Design the body of the electromagnet in a spring-applied motor brake. z = 0 is the pole face, z to the rear; angles are seen from the rear; mm.

- Ahead of the poles a steel armature, 16 to 50.4 across, waits at a gap of 0.1, or 0.2 when worn. The coil must lift it against 142 N at 0.2.
- Coil: on a ring-shaped bobbin between radii 13.1 and 18.85, 14.3 long, sunk 0.7 below the poles. Its two leads leave at 90° through a 3 mm sleeve.
- Six springs, 4.2 across, at radius 22 every 60° from 0°, seated at z = 9.
- Three M2.5 screws from the front at radius 22, 90/210/330°.
- Housing: seat 50 across, 1.5 deep, with its stop at z = 18.5; M2.5 screws from behind at radius 21, 30/150/270°. Ahead of the seat the room is at least 50.6 across.
- A bearing's outer ring rests on the back. Its inner ring, 17.1 across, turns there with a 14 mm shaft.
- 30,000 a year.

Flux wants soft iron in one piece, so the body is cold forged from low-carbon C10C with its coil groove in it. Forging hardens the steel and spoils it for flux, so the body is annealed next. Turning, drilling and grinding of the poles follow.

The groove lies between radii 13 and 19 and is 15 deep, which leaves a back of 3.5. At the groove's inner wall that back offers 2π x 13 x 3.5 = 286 mm² to the flux of an inner pole of 342 mm², so it couldn't be much thinner.

Springs share the outer pole with the screws. Their pockets, 4.5 across and 9 deep, leave 0.75 to the groove and 0.9 to the outside. The screw holes fall between them.

The rear 3 mm is turned to 49.85 as a pilot for the housing's seat. A relief 21 across and 0.5 deep keeps the back off the bearing's turning ring, and the 15.5 bore clears the shaft. From the lead hole a slot runs to the back edge, so the leads lie safe while the brake slides in.

The part in build123d (millimetres):

```python
"""Magnet body."""

from math import cos, radians, sin
from build123d import *

SPIGOT = 3
LEAD_IN = 0.3
BRAKE_D = 50
BRAKE_PLAY = 0.15
BRAKE_BORE = 15.5
BRAKE_LENGTH = 18.5
BRAKE_RELIEF = (21, 0.5)  # clears the rear bearing's inner ring
COIL_GROOVE, COIL_DEPTH, BRAKE_LEAD_HOLE, BRAKE_LEAD_Z = (13, 19), 15, 3, 13.2
SLEEVE = (BRAKE_LEAD_HOLE, 2.2, 4.6)  # lines the leads' hole
BRAKE_CIRCLE_R, SPACER_ANGLE, MOUNT_R, MOUNT_ANGLE, PLATE_THREAD, MOUNT_THREAD = 22, 90, 21, 30, 4, 6
SPRINGS = 6
SPRING_POCKET = (4.5, 9)
LOW = (Align.CENTER, Align.CENTER, Align.MIN)
HIGH = (Align.CENTER, Align.CENTER, Align.MAX)
CUT = Mode.SUBTRACT


def polar(r, angle):
    return r * cos(radians(angle)), r * sin(radians(angle))


def circle_of(r, count, first=0):
    return [polar(r, first + 360 * k / count) for k in range(count)]


SPACERS, MOUNTS = circle_of(BRAKE_CIRCLE_R, 3, SPACER_ANGLE), circle_of(MOUNT_R, 3, MOUNT_ANGLE)
SPRING_SEATS = circle_of(BRAKE_CIRCLE_R, SPRINGS)


def half_section(points, rounds=()):
    """The (radius, z) section of a turned shape; rounds are (corner's number, radius)."""
    with BuildSketch(Plane.XZ) as section:
        Polygon(*points, align=None)
        for k, r in rounds:
            fillet(section.vertices().sort_by_distance(points[k])[0], r)
    return section.sketch


def to_axis(side, rounds=()):
    """All that lies between a turned contour and the axis."""
    return half_section([*side, (0, side[-1][1]), (0, side[0][1])], rounds)


def top_face(y, z=0, x=0):
    """A plane on the upper side of a piece that lies along the shaft."""
    return Plane((x, y, z), x_dir=(-1, 0, 0), z_dir=(0, 1, 0))


MAGNET_BODY_SIDE = [((BRAKE_D - BRAKE_PLAY) / 2 + step, BRAKE_LENGTH - z) for step, z in ((-LEAD_IN, 0), (0, LEAD_IN), (0, SPIGOT), (0.25, SPIGOT + 0.25), (0.25, BRAKE_LENGTH))]

with BuildPart() as body:
    revolve(to_axis(MAGNET_BODY_SIDE), Axis.Z)
    Hole(BRAKE_BORE / 2)
    with Locations((0, 0, BRAKE_LENGTH)):
        Cylinder(BRAKE_RELIEF[0] / 2, BRAKE_RELIEF[1], align=HIGH, mode=CUT)
    with BuildSketch():
        Circle(COIL_GROOVE[1])
        Circle(COIL_GROOVE[0], mode=CUT)
    extrude(amount=COIL_DEPTH, mode=CUT)
    with Locations(*SPRING_SEATS):
        Cylinder(SPRING_POCKET[0] / 2, SPRING_POCKET[1], align=LOW, mode=CUT)
    with Locations(*SPACERS):
        Cylinder(2.5 / 2, PLATE_THREAD, align=LOW, mode=CUT)
    with Locations(Plane.XY.offset(BRAKE_LENGTH)), Locations(*MOUNTS):
        Cylinder(2.5 / 2, MOUNT_THREAD, align=HIGH, mode=CUT)
    with Locations(top_face(COIL_GROOVE[1] - 1, BRAKE_LEAD_Z)):
        Cylinder(BRAKE_LEAD_HOLE / 2, 10, align=LOW, mode=CUT)
    # the leads lie in this slot while the brake slides into its housing
    with BuildSketch(top_face(COIL_GROOVE[1] + SLEEVE[2], BRAKE_LENGTH)):
        SlotCenterToCenter(2 * (BRAKE_LENGTH - BRAKE_LEAD_Z), BRAKE_LEAD_HOLE, rotation=90)
    extrude(amount=3, mode=CUT)

result = body.part
```
